This bracket carries the left liquid tank of a spraying drone, as seen from the front, and the pump behind it. The datum is the middle of the tank's underside, with x toward the leg, y to the rear and z up. The tank is 114 mm wide, 250 mm long and 200 mm high, weighs 5 kg full, and is strapped on; it must slide off away from the leg. A waist 4 mm deep runs round the middle 74 mm of its length, the underside too, so the tank stands at z = 0 only before and behind it; toward the leg it takes the heads of the bracket's bolts and a rubber pad that is open round them. A saddle on the leg, 20 mm wide, spans z = 39 to 111 behind the tank's inner side, with M4 bolts at z = 48, 75 and 102. The bracket should also be able to hang 27 mm higher. The tank's outlet coupling, 16 mm across, leaves the rear face at x = 0, z = 27. The pump, 0.39 kg, needs M4 screws at x = ±17, z = 66 and 112. A hard landing loads the tank with 390 N and the pump with 30 N. Twenty a year are needed, in spray.

Everything can hang from one folded sheet, so the cradle is laser cut and bent from 4 mm 5052-H32, which takes the 5 mm inside bends and resists the spray.

An upright 70 mm wide and 165 mm high lies against the saddle, and a floor runs 93 mm under the tank. At landing 420 N acts 59 mm from the upright's middle: 24,800 N mm. Across a 4.5 mm hole the modulus is 175 mm³, so the stress is 142 MPa. Sheet of 3 mm would reach about 250 MPa and yield.

The upright has four holes 27 mm apart, from z = 21 to 102. Three are used, and hanging the cradle one hole higher uses the lower three.

A 48 mm tongue runs along the floor and beyond it at both ends, where the tank stands on it, since the waist clears the floor. It turns up 4 mm behind the tank to hold the pump. Its 20 mm slot is open on the side away from the leg, so the tank slides off with its coupling in place. The slot leaves 14 mm of tongue beside it; a 16 mm cheek on the leg's side makes up for that.

The model, in build123d:

```python
"""Left cradle."""

from build123d import *

HEAVY_T = 4
M4_CLEAR = 4.5
TANK_W = 114
TANK_L = 250
OUTLET_Z = 27
HANGER_PITCH = 27
HANGER_BOLTS = 3
HANGER_FIRST = 21  # lowest of a cradle's four holes; the left tank hangs one hole lower than the right one
CRADLE_W, CRADLE_H, CRADLE_TOE, CRADLE_BEND_R = 70, 165, 36, 5
TONGUE_W, TONGUE_FROM, TONGUE_Y, TONGUE_H = 48, -80, TANK_L / 2 + 4, 128
TONGUE_SLOT, TONGUE_CHEEK, CHEEK_FROM, CHEEK_TO = 20, 16, 108, 45  # the outlet leaves outboard by the slot; the cheek makes up for it
PUMP_Z = 42
PUMP_SCREWS = [(x, z) for x in (-17, 17) for z in (24, 70)]
CRADLE_HOLES = [HANGER_FIRST + HANGER_PITCH * k for k in range(HANGER_BOLTS + 1)]


def tongue_strips(side):
    """The tongue and its inboard cheek: where each begins on the floor, its height, its middle and its width."""
    return (TONGUE_FROM, TONGUE_H, 0, TONGUE_W), (CHEEK_FROM, CHEEK_TO, -side * (TONGUE_W + TONGUE_CHEEK) / 2, TONGUE_CHEEK)


side = -1

back, bend = -side * TANK_W / 2, CRADLE_BEND_R
with BuildPart() as part:
    with BuildSketch(Plane.XZ):
        with BuildLine():
            FilletPolyline((back, CRADLE_H), (back, 0), (side * CRADLE_TOE, 0), radius=bend)
            offset(amount=HEAVY_T, side=Side.RIGHT if side > 0 else Side.LEFT)
        make_face()
    extrude(amount=CRADLE_W / 2, both=True)
    for start, end, x, width in tongue_strips(side):
        with BuildSketch(Plane.YZ.offset(x)):
            with BuildLine():
                FilletPolyline((start, 0), (TONGUE_Y, 0), (TONGUE_Y, end), radius=bend)
                offset(amount=HEAVY_T, side=Side.RIGHT)
            make_face()
        extrude(amount=width / 2, both=True)
    with Locations(*[Pos(back, 0, z) * Rot(0, 90, 0) for z in CRADLE_HOLES], *[Pos(x, TONGUE_Y, PUMP_Z + z) * Rot(90, 0, 0) for x, z in PUMP_SCREWS]):
        Cylinder(M4_CLEAR / 2, 3 * HEAVY_T, mode=Mode.SUBTRACT)
    with BuildSketch(Plane.XZ.offset(-TONGUE_Y)), Locations((side * TONGUE_W / 2, OUTLET_Z)):
        SlotCenterToCenter(TONGUE_W, TONGUE_SLOT)
    extrude(amount=2 * HEAVY_T, both=True, mode=Mode.SUBTRACT)

result = part.part
```
